Two nitrogen bottles stand beside a piston accumulator on our die casting machine. Design the piece that joins the three gas spaces across their tops.

The datum is the accumulator's axis and its top face; the bottles' flanges lie level with it, with their axes 275 mm to either side. Each of the three has a 20 mm gas hole in the middle and four M12 threads on a 96 mm circle, at 45 degrees to the row. The bottles' flanges are 124 mm across. Each bottle weighs 40 kg and hangs from your part; a strap lower down only steadies it.

Your part also carries a charging valve, a safety valve set to 160 bar, and a pressure gauge that stands upright on a cock 28 mm square. All three have G1/4 threads. Working pressure is 140 bar, in a hot and dirty foundry. We build 60 machines a year, with one of these on each.

One bar can carry the gas and the bottles together, so the bridge is milled from C45 flat bar, 698 x 92 x 40 mm.

A single gas way runs along it, 15 mm above the underside. It is gun drilled at 11 mm from both ends, 349 mm each way. The charging valve and the safety valve screw into those two ends, so no plugs are needed.

Three 20 mm holes lead up into the way. Each has a recess 28 mm across for an O-ring. At 160 bar the gas lifts the joint with 16 MPa x 616 mm² = 9.9 kN, which four M12 screws share. Their heads are sunk, and at 92 mm width the counterbores end 2 mm inside the edges.

The gauge's port lies 335 mm from the middle. The last counterbore ends at 319 mm, so the 28 mm cock stands clear of it. The bottles' weight matters little: 400 N x 241 mm over the section modulus of 14,900 mm³ left at the accumulator's screws is 6.5 MPa.

CAD program (FreeCAD, mm):

```python
"""Fast bridge."""

import FreeCAD as App
import Part
from FreeCAD import Vector
from math import ceil, cos, radians, sin


def polar(r, angle, about=(0, 0)):
    return (about[0] + r * cos(radians(angle)), about[1] + r * sin(radians(angle)))


def circle(r, n, start=0):
    return [polar(r, start + 360 * k / n) for k in range(n)]


SIDES = (-1, 1)  # the operator's side, the far side
CLEAR = {4: 4.5, 5: 5.5, 6: 6.6, 8: 9, 10: 11, 12: 13.5, 16: 17.5, 20: 22, 24: 26}  # ISO 273
CAP_HEAD = {4: (7, 3), 5: (8.5, 4), 6: (10, 5), 8: (13, 6), 10: (16, 8), 12: (18, 10), 16: (24, 14), 20: (30, 17), 24: (36, 19)}  # head, key
PIPE = {"G1/8": (9.73, 0.907, 8, 14), "G1/4": (13.16, 1.337, 12, 19), "G1/2": (20.96, 1.814, 14, 27), "G3/4": (26.44, 1.814, 16, 32),
        "G1": (33.25, 2.309, 18, 41), "G1 1/2": (47.8, 2.309, 22, 55), "G2": (59.61, 2.309, 24, 70)}  # ISO 228: diameter, pitch, stud, flats
FACE_RINGS = [(9, 2), (15, 2), (22, 3), (38, 3), (62, 3), (160, 3)]  # O-rings: bore, cord
FAST = dict(y=275, flange=124, half=46, high=40, gauge=-335)
GAS_WAY = 15
WAYS = {"Y": Vector(0, 1, 0), "Z": Vector(0, 0, 1)}


def shifted(places, by):
    return [(u + by[0], v + by[1]) for u, v in places]


def block(half_x, half_y, high, r):
    """A block on z = 0 with its upright edges rounded."""
    box = Part.makeBox(2 * half_x, 2 * half_y, high, Vector(-half_x, -half_y, 0))
    return box.makeFillet(r, [e for e in box.Edges if e.BoundBox.ZLength > high / 2])


def holes(axis, d, a, b, places):
    """Cylinders along the axis from a to b, to be cut away."""
    low = min(a, b)
    starts = [Vector(u, low, v) if axis == "Y" else Vector(u, v, low) for u, v in places]
    return [Part.makeCylinder(d / 2, abs(b - a), start, WAYS[axis]) for start in starts]


def counterbored(axis, m, face, back, places):
    """Holes for cap screws whose heads sink into the face."""
    inward = 1 if back > face else -1
    return (holes(axis, CLEAR[m], face, back, places)
            + holes(axis, CAP_HEAD[m][0] + 2, face, face + (m + 1) * inward, places))


def port_depth(thread):
    """The stud's length, and three pitches for the tap's lead and its chips."""
    _, pitch, stud, _ = PIPE[thread]
    return stud + ceil(6 * pitch) / 2


def port(axis, thread, face, end, places, d):
    """An ISO 228 port in the face, drilled on to the end."""
    inward = 1 if end > face else -1
    return (holes(axis, PIPE[thread][0], face, face + port_depth(thread) * inward, places)
            + holes(axis, d, face, end, places))


def ring_round(d):
    return next(ring for ring in FACE_RINGS if ring[0] > d)


def ring_seats(axis, face, inward, ways):
    """Recesses that squeeze an O-ring by a fifth, round ways (place, diameter) that cross a joint."""
    seats = []
    for at, d in ways:
        bore, cord = ring_round(d)
        seats += holes(axis, bore + 2 * cord, face, face + inward * 0.8 * cord, [at])
    return seats


def flange_screws(row):
    return circle(row["flange"] / 2 - 14, 4, 45)


def gas_ways(row):
    return [((0, y), 20) for y in (-row["y"], 0, row["y"])]


def gas_bridge(row):
    """Joins the accumulator's gas side to both bottles."""
    end, ys = row["y"] + row["flange"] / 2 + 12, (-row["y"], 0, row["y"])
    body = block(row["half"], end, row["high"], r=8)
    cuts = []
    for s in SIDES:
        cuts += port("Y", "G1/4", s * end, 0, [(0, GAS_WAY)], 11)
    cuts += port("Z", "G1/4", row["high"], GAS_WAY, [(0, row["gauge"])], 9)
    cuts += holes("Z", 20, 0, GAS_WAY + 7, [(0, y) for y in ys])
    cuts += ring_seats("Z", 0, 1, gas_ways(row))
    cuts += counterbored("Z", 12, row["high"], 0, [q for y in ys for q in shifted(flange_screws(row), (0, y))])
    for tool in cuts:
        body = body.cut(tool)
    return body.removeSplitter()


result = gas_bridge(FAST)
Part.show(result)
```
